- Floor runner for a 1,300 kg dry-type transformer in an indoor switch room. Two identical runners lie front to back, 660 mm apart; 1,200 are needed a year.
- Datum: the runner's centre line at floor level, at the middle of the core.
- M16 floor anchors stand on the centre line, 310 in front and 350 behind.
- Two feet, 96 wide and 84 long, rest 48 above the floor, centred 148 in front and behind. Each has two M12 bolts at 174, 18 either side of the centre line. Nuts and 24 mm washers sit below and stay off the floor.
- A core bearer, 80 wide and 200 long, is welded on at the middle at the same height.
- An earth boss, 22 across for an M12 bolt, sits on the outward side, 24 up: 355 behind on the left runner, 315 in front on the right. It earths the transformer's frame by way of the feet and the runner.
- Load: half the weight, 6.4 kN.

The feet need a flat top 96 wide at a height of 48. A rolled channel of 100 x 48 gives that when it stands on the toes of its flanges. It is S235, sawn to 720, drilled in a jig and painted once bearer and boss are welded on. No paint may lie between the feet and the runner or on the boss's outer face, because fault current passes there.

The hollow under the 5.3 mm web takes the foot bolts' nuts. Their washers reach 30 from the centre line and the root radius starts near 32, so they lie flat.

The foot holes are 14 for M12. The anchor holes are 18 and lie 30 from each end, so a 30 mm washer still has 15 of web beyond it.

Each side face has an M12 earth hole, at opposite ends. One channel therefore serves left or right, and the boss goes on whichever face looks outward. The thread is cut through boss and flange together after welding.

The part in FreeCAD (millimetres):

```python
"""Base channel."""

import FreeCAD as App
import Part
from FreeCAD import Vector

GAUGE = 660
BASE_W, BASE_H, BASE_WEB = 100, 48, 5.3  # rolled channel GB/T 706 no. 10
BASE_FRONT, BASE_REAR = -340, 380
BASE_FLANGE, BASE_SLOPE, BASE_ROOT_R, BASE_TOE_R = 8.5, 0.1, 8.5, 4.2
ANCHOR_D, ANCHOR_Y = 18, [(BASE_FRONT + BASE_REAR + side * GAUGE) / 2 for side in (-1, 1)]  # M16 on a square of the gauge
FOOT_BOLT_X, FOOT_BOLT_Y = 18, 174
EARTH_END = 25
EARTH_Z = 24
EARTH_THREAD = 12
M12_HOLE = 14
EARTH_POINTS = [(Vector(side * BASE_W / 2, end + side * EARTH_END, EARTH_Z), Vector(-side, 0, 0)) for side, end in ((-1, BASE_REAR), (1, BASE_FRONT))]


def channel_section():
    """Stands on the toes of its tapered flanges."""
    gauge_line = (BASE_H - BASE_WEB) / 2
    toe, root = (BASE_W / 2 - BASE_FLANGE + way * BASE_SLOPE * gauge_line for way in (1, -1))
    half = [(root, BASE_H - BASE_WEB), (toe, 0), (BASE_W / 2, 0), (BASE_W / 2, BASE_H)]
    outline = half + [(-x, z) for x, z in reversed(half)]
    points = [Vector(x, BASE_FRONT, z) for x, z in outline]
    return Part.Face(Part.makePolygon(points + points[:1]))


channel = channel_section().extrude(Vector(0, BASE_REAR - BASE_FRONT, 0))

# lengthwise edges at the flange roots, then at the inner side of the toes
roots = [e for e in channel.Edges
         if e.BoundBox.YLength > 1 and abs(e.CenterOfMass.z - (BASE_H - BASE_WEB)) < 0.01]
channel = channel.makeFillet(BASE_ROOT_R, roots)
toes = [e for e in channel.Edges
        if e.BoundBox.YLength > 1 and abs(e.CenterOfMass.z) < 0.01 and abs(e.CenterOfMass.x) < BASE_W / 2 - 1]
channel = channel.makeFillet(BASE_TOE_R, toes)

holes = [Part.makeCylinder(M12_HOLE / 2, BASE_H + 2, Vector(x, y, -1))
         for x in (-FOOT_BOLT_X, FOOT_BOLT_X) for y in (-FOOT_BOLT_Y, FOOT_BOLT_Y)]
holes += [Part.makeCylinder(ANCHOR_D / 2, BASE_H + 2, Vector(0, y, -1)) for y in ANCHOR_Y]
holes += [Part.makeCylinder(EARTH_THREAD / 2, BASE_W / 2, point, inward) for point, inward in EARTH_POINTS]

result = channel.cut(holes)
Part.show(result)
```
